This is the upright wall of a steriliser's pressure chamber, holding steam and purified water at up to 134 °C and 0.21 MPa, and tested at three times that pressure without lasting deformation. Its lower edge, the datum, meets a dished bottom and its upper edge, 405 mm higher, meets the neck of a rim flange, both with a 300 mm bore that must run through flush, because baskets slide in it and it is wiped by hand. Four sockets with 10 mm spigots enter from outside: three at 380 mm height, one straight to the rear and one 30 degrees to each side of it, and one at 17 mm height, 108 degrees clockwise from the rear, seen from above; yearly need, 600.

Pressure asks little of a round wall this size. With 2 mm of 316L the hoop stress at test is 0.63 x 150 / 2 = 47 MPa, against a yield of about 200. The thickness also makes a sound butt weld at both ends.

The sheet is laser cut flat, rolled to a 300 mm bore and closed with one welded seam. That needs no tooling at 600 a year. Welded tube of 304 x 2 mm, which has this bore, is also a stock size; it would save the rolling and the seam, and is worth a quote. 316L resists hot purified water and keeps its resistance beside the welds.

The four holes are cut at 10.2 mm, so the spigots drop in with 0.1 mm all round and locate the sockets for welding. Small holes weaken the wall little. The upper three lie 25 mm below the top edge, and the lower one 17 mm above the bottom edge, which keeps their welds off the girth welds. The seam is placed away from all four.

CAD program (FreeCAD, mm):

```python
"""Shell."""

import FreeCAD as App
import Part
from FreeCAD import Vector

BORE_R = 150
WALL = 2
SHELL_Z = 325
NECK_Z = 730
SOCKET_Z = 705
SPIGOT_D = 10
SOCKETS = [(150, 342), (60, SOCKET_Z), (90, SOCKET_Z), (120, SOCKET_Z)]  # angle, anticlockwise from above with the rear at 90; height over the floor, like SHELL_Z: temperature probe, safety valve, purge valve, gauge tee
X = Vector(1, 0, 0)
Z = Vector(0, 0, 1)

height = NECK_Z - SHELL_Z
shell = Part.makeCylinder(BORE_R + WALL, height).cut(Part.makeCylinder(BORE_R, height))

holes = []
for a, z in SOCKETS:
    hole = Part.makeCylinder(SPIGOT_D / 2 + 0.1, 10, Vector(BORE_R - 5, 0, z - SHELL_Z), X)
    holes.append(hole.rotated(Vector(0, 0, 0), Z, a))

result = shell.cut(holes)
Part.show(result)
```
